This part ties a moving table's saddle to the toothed belt that pulls it, in a benchtop soldering machine.
- The belt is 15 wide and runs on edge. Its centre is 12 below the saddle's flat underside.
- A bought toothed plate, 24 x 24, grips the belt from its toothed side. It has two M3 threads, 18.5 apart, above and below the belt.
- The saddle's web is 5.5 thick here and can be reached from above.
- Room: 25 between the saddle's underside and the bed's floor, and 9.6 from the belt's back to the saddle's inner wall, screw heads included.
- Pull: 125 N either way along the belt, when the motor stalls.
- The clamp must close on the belt at the bench, before the saddle goes on.
- 600 a year.

A plain block behind the belt does the job. It is 24 high, like the clamp plate, and clears the bed's floor by 1 mm. Two 3.2 mm holes pass the clamp's screws just outside the belt's edges.

I make it 7 thick. That holds M4 threads in its top edge, and leaves 2.6 mm beside the saddle's wall for the low heads of the clamp screws.

Upward, the heads are tight. An M3 button head is 5.7 mm wide, so with the holes centred on the belt the upper one would reach 9.25 + 2.85 = 12.1 mm above the belt's centre, 0.1 mm into the saddle's underside, and keep the block from drawing up flat. So both clamp holes sit 0.2 mm lower, and are 3.2 mm wide so that the screws can't ride up more than 0.1 mm. The upper head clears the saddle by 0.1 mm, and the lower one the bed's floor by 0.7 mm. The clamp plate hangs 0.2 mm lower with its screws, 0.8 mm above the floor. The holes can't go 0.3 mm lower: the upper screw, now 0.05 mm off the belt's edge, would press on it.

The belt pulls 12 mm below the joint, so the block wants to tip. It is 28 long, with the two M4 threads 18 apart: about its end edge, 125 x 12 / 23 = 65 N falls on the farther screw. Both come down through the saddle, so the block can be clamped to the belt first and drawn up afterwards.

All faces are flat and square, so it is sawn from 6061 bar, then drilled and tapped in a jig.

CAD program (build123d, mm):

```python
"""Y anchor. x = 0 is the belt's back and z = 0 the bed's floor; the saddle's underside is at z = 25."""

import math
from build123d import *

UP = (0, 0, 1)
LEFT = (-1, 0, 0)
RIGHT = (1, 0, 0)
REAR = (0, 1, 0)
CUT = Mode.SUBTRACT
PITCH = {3: 0.5, 4: 0.7, 5: 0.8, 6: 1, 8: 1.25}
CORE = {3: 2.5, 4: 3.3, 5: 4.2, 6: 5, 8: 6.8}
CLEAR = {3: 3.4, 4: 4.5, 5: 5.5, 6: 6.6, 8: 9}


def pair(half, middle=0):
    return (middle - half, middle + half)


def grid(xs, ys, zs):
    """Every point with one of these x, y and z."""
    xs, ys, zs = (v if isinstance(v, tuple) else (v,) for v in (xs, ys, zs))
    return [(x, y, z) for x in xs for y in ys for z in zs]


BELT = {3: dict(back=0.8, land=0.38, tooth=1.15, flange=23), 2: dict(back=0.38, land=0.25, tooth=0.7, flange=16)}
TEETH = 20
BELT_Z = 13
CLAMP_W, CLAMP_SCREWS = 24, pair(9.25, BELT_Z)


def pitch_radius(pitch, teeth=TEETH):
    return teeth * pitch / (2 * math.pi)


def belt_back(pitch):
    return pitch_radius(pitch) + BELT[pitch]["back"]


def frame(origin, x_way, z_way):
    return Location(Plane(origin=origin, x_dir=x_way, z_dir=z_way))


def shifted(points, x=0, y=0, z=0):
    return [(a + x, b + y, c + z) for a, b, c in points]


Y_ANCHOR_T = 7
CLAMP_DROP, CLAMP_HOLE = 0.2, 3.2  # low and close, so that the upper screw's head stays under the saddle
Y_ANCHOR_SCREWS = grid(belt_back(3) + Y_ANCHOR_T / 2, pair(9), 0)


def facing(points, way):
    """A place at each point, with its z along way."""
    return [frame(p, REAR if abs(way[0]) > 0.9 else RIGHT, way) for p in points]


def block(xs, ys, zs, mode=Mode.ADD):
    with Locations((sum(xs) / 2, sum(ys) / 2, sum(zs) / 2)):
        Box(abs(xs[1] - xs[0]), abs(ys[1] - ys[0]), abs(zs[1] - zs[0]), mode=mode)


def holes(points, way, d, depth):
    """Plain holes in the face that looks along way."""
    with Locations(*facing(points, way)):
        Cylinder(d / 2, depth, align=(Align.CENTER, Align.CENTER, Align.MAX), mode=CUT)


def tapped(points, way, m, depth, blind=True):
    holes(points, way, m, depth)
    if blind:
        holes(points, way, CORE[m], depth + 2 * PITCH[m])


with BuildPart() as anchor:
    block((0, Y_ANCHOR_T), pair(14), pair(CLAMP_W / 2, BELT_Z))
    holes(shifted(grid(0, 0, CLAMP_SCREWS), z=-CLAMP_DROP), LEFT, CLAMP_HOLE, Y_ANCHOR_T)
    tapped(shifted(Y_ANCHOR_SCREWS, x=-belt_back(3), z=BELT_Z + CLAMP_W / 2), UP, 4, 8)

result = anchor.part
```
